- Body of a 12-pole rotor; it carries the magnets and returns their flux.
- Magnets: twelve, each 13.8 mm wide, 3.9 mm thick and 34 mm long, with a curved inner face of radius 30.55 mm. They are glued on and must be evenly spaced. A sleeve with a 69 mm bore goes over them.
- Flux per pole: about 0.38 mWb.
- Shaft: knurled to 21.08 mm over 34 mm, with a 24 mm collar behind as the stop.
- Torque to carry: up to 7 N m, at speeds up to 6,000 rpm.
- The machine's cooling air must pass lengthwise through this part.
- Quantity: 20,000 a year.

The air has to go through the middle and the flux round the outside, so the section is a hub, six spokes and a rim.

The rim is 4.5 mm thick. Half a pole's flux gives 0.19 mWb / (4.5 × 34 mm²) = 1.2 T, well below saturation. The six passages between radius 14.5 and 26 leave about 1,200 mm² for air. Spokes are 3.5 mm wide, with 2 mm corner radii.

Twelve ribs, 1.6 mm wide and 1 mm high, stand on the 61 mm outside. They space the magnets and take the drive if the glue lets go, and they stay well inside the sleeve.

The outline is the same along the whole length, so 68 stamped sheets of 0.5 mm M400-50A, interlocked in the die, make the part. The 21 mm bore presses onto the knurl.

CAD program (FreeCAD, mm):

```python
"""Rotor core."""

import FreeCAD as App
import Part
from FreeCAD import Vector

STACK = 34
POLES = 12
ROTOR_R = 30.5
ROTOR_HUB_R, ROTOR_YOKE_R, ROTOR_SPOKE_W = 14.5, 26, 3.5
SHAFT_D = 21

ORIGIN = Vector(0, 0, 0)
Z = Vector(0, 0, 1)

spoke = Part.makeBox(2 * ROTOR_R, ROTOR_SPOKE_W, STACK, Vector(-ROTOR_R, -ROTOR_SPOKE_W / 2, 0))
passages = Part.makeCylinder(ROTOR_YOKE_R, STACK).cut(Part.makeCylinder(ROTOR_HUB_R, STACK))
passages = passages.cut([spoke.rotated(ORIGIN, Z, i * 120) for i in range(3)])
corners = [e for e in passages.Edges if e.BoundBox.ZLength > STACK / 2]
passages = passages.makeFillet(2, corners)

# the cylinder's seam is turned to lie under the first rib
core = Part.makeCylinder(ROTOR_R, STACK).rotated(ORIGIN, Z, 180 / POLES)
rib = Part.makeBox(2, 1.6, STACK, Vector(ROTOR_R - 1, -0.8, 0))  # ribs that space and drive the magnets
core = core.multiFuse([rib.rotated(ORIGIN, Z, (i + 0.5) * 360 / POLES) for i in range(POLES)])
core = core.removeSplitter()
core = core.cut(Part.makeCylinder(SHAFT_D / 2, STACK))
core = core.cut(passages)

result = core
Part.show(result)
```
